This link carries the closing command to the breaker's latch, once for each command, and never while the poles are closed. We need 3,000 a year.

Places are back/up in mm from the latch shaft's axis.

- A rocker carries the link on a pin of 5.95. A command moves the pin from -16/-30 to -4.8/-33.7.
- A lever, 1.5 thick, hangs from the latch shaft, with the front corner of its tip at 0.4/-22.7. Its own spring holds it forward. The link must push it back until the shaft has turned by about 20 degrees, then lose it before the rocker's stroke ends.
- A pin of diameter 4 on the pole shaft stands at 34.5/-25 with the poles open and at 34.7/-55.4 with them closed. It can steer the link. The pole shaft itself is 20 thick, with its axis at 64/-40.
- A light spring is hooked at -31/13. Its other end hooks onto a post, whose shank of 4.04 is pressed into the link.

The push is at most 30 N x 16 / 30 = 16 N. The pole shaft moves fast, in some 70 ms. Greased, dusty.

The link needs a shoulder that pushes the lever, and something that decides when the shoulder is in reach. The pole shaft's pin does the second job, through a long tail.

With the poles open, the spring holds the tail up against the pin. The shoulder, with its corner 13.4 behind the link's pivot and 11.5 above it, then stands before the lever's tip. As the rocker turns, its pin sinks by 3.9 while the lever's tip rises. They part after about 21 of the 24 degrees that I ask of the rocker below. However long the command stands, the shoulder can't push again until the rocker has gone back.

With the poles closed, the pin has come down by 30 and pressed the tail with it. The shoulder then lies some 4 below the lever and misses it.

When the poles open, the link must also get back up past the lever, whose tip stands only 17.9 from the pivot. A shoulder with an upright back, 16.1 behind the pivot and 10.9 high, would do with the rocker's 20 degrees, but its corner swings on a radius of 19.3. It catches under the tip and would have to push the lever back by 1.4, against the lever's spring and the latch's friction. The link's light spring can't be trusted to do that, and the next command then passes under the lever: the breaker doesn't close. So the shoulder's back leans forward, from 17.3 behind the pivot at its foot to 13.4 at its corner, and stays within 17.6 of the pivot. It passes the tip by 0.3 on its way up.

Such a shoulder turns the shaft by a degree less than the rocker turns. With a stroke of 20 degrees the shaft would turn by 19, and the link wouldn't lose the lever. I therefore ask the rocker's designer for a stroke of 24 degrees, which takes the pin on to -2.4/-33.9. The close button and the solenoid that turn the rocker must then travel some 1.2 further. The shoulder turns the shaft by 20 degrees and loses the lever at 21 of the rocker's 24.

The pole shaft limits the tail's length. While a command stands, the closing poles swing it down past the pole shaft. With the rocker at 20 degrees, the shaft's axis lies 69.1 from the pivot, which leaves the tail 69.1 - 10 = 59.1, so a tail of 60 would strike the shaft. At 24 degrees only 66.7 - 10 = 56.7 are left. The tail is therefore 56 long. With the poles closed and the rocker back, the pin's near side is 56.7 - 2 = 54.7 from the pivot, so it still holds the tail down, by its rounded end.

The 16 N are trivial, but the shoulder's corner must stay sharp. Hence C45, 3 thick, laser-cut, with both bores reamed and a corner radius of only 0.3.

The model, in FreeCAD:

```python
"""Closing link. About its pin. The shoulder turns the closing lever, and slips off under it before the stroke ends: one command closes once, however long it stands.
The tail bears under a pin of the pole shaft, which holds the shoulder clear of the lever unless the poles are open.
y runs back and z up from the link's pin, which lies at -16/-30 from the latch shaft's axis.
CLOSING_LINK_AT and KNOCK_PIN are places in the whole breaker, where the latch shaft's axis lies at (36, 259)."""

import FreeCAD as App
import Part
from FreeCAD import Vector
from math import sin, tan

PLATE_T = 3
CLOSING_LINK_AT = (20, 229)
LINK_SHOULDER = (13.4, 11.5)
SHOULDER_FOOT = 17.3  # the back leans forward from here, within 17.6 of the pin, and so passes the lever's tip as the link rises
LINK_TAIL = 56  # it swings past the pole shaft
LINK_POST = (10, 0)
KNOCK_PIN, KNOCK_PIN_D = (70.5, 234), 4


def outline(corners, x):
    """A polygon in y, z at x; the third number rounds that corner."""
    points = [Vector(x, y, z) for y, z, r in corners]
    arcs = []
    for i, p in enumerate(points):
        r = corners[i][2]
        a = (points[i - 1] - p).normalize()
        b = (points[(i + 1) % len(points)] - p).normalize()
        half = a.getAngle(b) / 2
        run, rise = r / tan(half), r / sin(half) - r
        arcs.append((p + a * run, p + (a + b).normalize() * rise, p + b * run))
    edges = []
    for i, (start, middle, end) in enumerate(arcs):
        edges.append(Part.Arc(start, middle, end).toShape())
        edges.append(Part.LineSegment(end, arcs[(i + 1) % len(arcs)][0]).toShape())
    return Part.Face(Part.Wire(edges))


def leaf(corners, t, bores):
    """A flat piece about x = 0, with holes (place, diameter)."""
    plate = outline(corners, -t / 2).extrude(Vector(t, 0, 0))
    for (y, z), d in bores:
        plate = plate.cut(Part.makeCylinder(d / 2, 2 * t, Vector(-t, y, z), Vector(1, 0, 0)))
    return plate


(reach, high), top = LINK_SHOULDER, KNOCK_PIN[1] - KNOCK_PIN_D / 2 - CLOSING_LINK_AT[1]
piece = leaf([(-6.5, -6.5, 6), (SHOULDER_FOOT, -6.5, 6), (LINK_TAIL, top - 5, 2), (LINK_TAIL, top, 1), (SHOULDER_FOOT, top, 1), (reach, high, 0.3), (-6.5, 4.5, 5)], PLATE_T,
             [((0, 0), 6), (LINK_POST, 4)])

result = piece
Part.show(result)
```
